Two of these bearings go into each gear motor, 200,000 a year, to carry an 8.3 mm acetal journal at up to 1,760 rpm inside an ABS housing, in grease. Measured from the plane on which the product stands, the seat is a 10.5 mm bore open below at 11.7 mm and closed at 14.5 by a lip of 9.2 mm bore, with a keyway on one side, 4.2 wide, that runs up to 13.2; the journal's thrust face, 10 mm across, lies at 11.4, and on the keyway's side a wheel's teeth can sweep past 5.9 mm from the axis. The radial load reaches 25 N at stall, and an axle pushed in from below adds 30 N upward.

The journal slides at pi x 8.3 x 1,760 / 60,000 = 0.76 m/s, too fast for bare ABS. Greased nylon takes it, and a moulded sleeve is cheap.

The bore is 8.5 mm for 0.2 mm of play, and the outside is 10.3 mm, which leaves a 0.9 mm wall. Six crush ribs bite 0.04 mm into the seat on each side. They centre the bush without the squeeze of a full press fit, which would close the bore.

It runs from 11.55 to 14.5, so the thrust face has 0.15 mm of float and touches nylon, not ABS. At stall the pressure is 25 / (8.3 x 2.65) = 1.1 MPa.

A key 4 mm wide stops it turning: its corners reach 5.6 mm from the axis, past the seat's bore. Its flat face lies at 5.25 mm, which leaves 0.6 mm to the passing teeth, enough for the gate's stub.

The model, in CadQuery:

```python
"""Upper bush."""

import cadquery as cq

LEAD_IN = 0.3
EDGE_BREAK = 0.2
END_FLOAT = 0.15  # at each end of a gear
HUB_D = 8.3
THRUST_Z = 11.4
JOURNAL_PLAY = 0.2
BUSH_FIT = 0.2
CRUSH_RIBS, CRUSH_RIB_R, CRUSH = 6, 0.5, 0.04
UPPER_BUSH_D, UPPER_BUSH_Z = 10.3, (THRUST_Z + END_FLOAT, 14.5)
BUSH_KEY_X, BUSH_KEY_W, BUSH_KEY_TOP = 5.25, 4, 13  # the key's flat face takes the gate, clear of the wheel's teeth that sweep past


def level(z):
    return cq.Workplane("XY", origin=(0, 0, z))


def ribbed_sleeve(d, z0, z1):
    """Outside of a bush, with its crush ribs; the end at height z1 goes in first and is chamfered."""
    height = z1 - z0
    rib_at = (d + BUSH_FIT) / 2 + CRUSH - CRUSH_RIB_R
    ribs = (
        level(z0)
        .polarArray(rib_at, 180 / CRUSH_RIBS, 360, CRUSH_RIBS)
        .circle(CRUSH_RIB_R)
        .extrude(height)
    )
    cone = level(z0).circle(d / 2 - EDGE_BREAK + height).extrude(height, taper=45)
    return level(z0).circle(d / 2).extrude(height).union(ribs).intersect(cone)


foot, top = UPPER_BUSH_Z
bore_d = HUB_D + JOURNAL_PLAY

key = (
    level(foot)
    .rect(BUSH_KEY_X, BUSH_KEY_W)
    .extrude(BUSH_KEY_TOP - foot)
    .translate((BUSH_KEY_X / 2, 0, 0))
)
bore = level(foot).circle(bore_d / 2).extrude(top - foot)
lead_in = level(foot).circle(bore_d / 2 + LEAD_IN).extrude(LEAD_IN, taper=45)

result = ribbed_sleeve(UPPER_BUSH_D, foot, top).union(key).cut(bore).cut(lead_in)
```
